Design the conductor that takes 1250 A, and 31.5 kA for 4 s, through the epoxy wall of a pole in an indoor 12 kV vacuum circuit breaker; 9,000 are needed a year. Measured from the pole's vertical axis, its inner end meets a flat bracket at 52 mm and its outer end a round contact arm, 44 mm across, at 103 mm, while the epoxy boss round it is 84 mm across and ends at 101 mm. The bracket has an M16 thread on the horizontal axis for the arm's bolt, and two M8 threads to hold it while the arm is off, 19 mm sideways and 19 mm up or down from that axis (top right and bottom left, seen from the pole's axis); if racking jams on this one contact, the arm can push with the racking drive's full 6.7 kN.

The brief asks for a low-loss path that also stays put in epoxy. I turn it from copper bar, silver-plate it and have the pole cast round it.

- **Diameter 72 mm.** The screws decide this: their 14 mm counterbores reach 19√2 + 7 = 33.9 mm from the axis. The current needs far less. At the groove, less the holes, 3264 mm² carry 1250/3264 = 0.4 A/mm².
- **Length 51 mm.** It spans bracket to arm and stands 2 mm out of the epoxy, so the arm bears on copper.
- **Groove 2 mm deep.** It keys the terminal in the epoxy. A push of 6.7 kN on its 440 mm² shoulder gives 15 MPa.
- **Screw heads sunk 12 mm.** The arm's face overlaps the 8 mm high heads, so they must lie below it.
- **Two blind 6 mm holes in the outer face, one at each side.** They fit two pegs in the mould, which take the terminal only the right way up or half a turn from it, and the screw holes suit both. Four holes, a quarter turn apart, would also let it in a quarter turn off, and then both screw holes would miss the bracket's threads by 38 mm.

The model, in OpenSCAD:

```openscad
// Terminal. z = 0 is its inner end, 52 mm from the pole's axis, and z runs outward; seen from that axis, x points right and y down.

$fn = 96;

eps = 0.01;

BORE_FLAT = 52;
TERMINAL_D = 72;
TERMINAL_FACE = 103;
TERMINAL_SCREWS = [[19, -19], [-19, 19]];
TERMINAL_PEGS = [for (a = [0:180:180]) polar([0, 0], 29, a)];
TERMINAL_L = TERMINAL_FACE - BORE_FLAT;
TERMINAL_SINK = 12;
ARM_HOLE = 17.5;

function polar(centre, radius, angle) = centre + radius * [cos(angle), sin(angle)];

function terminal_skin() =
    let (r = TERMINAL_D / 2)
    [[r, 0], [r, 14], [r - 2, 16], [r - 2, 22], [r, 24], [r, TERMINAL_L - 1], [r - 1, TERMINAL_L]];

module rounds(d, centres) {
    for (c = centres)
        translate(c) circle(d = d);
}

// Half the section (radius, z) of a round piece, turned about z.
module turned(corners) {
    rotate_extrude() polygon(corners);
}

module terminal_blank() {
    turned(concat([[ARM_HOLE / 2, 0]], terminal_skin(), [[ARM_HOLE / 2, TERMINAL_L]]));
}

module terminal() {
    difference() {
        terminal_blank();

        translate([0, 0, -eps])
            linear_extrude(TERMINAL_L + 2 * eps) rounds(9, TERMINAL_SCREWS);

        translate([0, 0, TERMINAL_L - TERMINAL_SINK])
            linear_extrude(TERMINAL_SINK + eps) rounds(14, TERMINAL_SCREWS);

        // they locate it in the mould, and keep it from going in a quarter turn off
        translate([0, 0, TERMINAL_L - 8])
            linear_extrude(8 + eps) rounds(6, TERMINAL_PEGS);
    }
}

terminal();
```
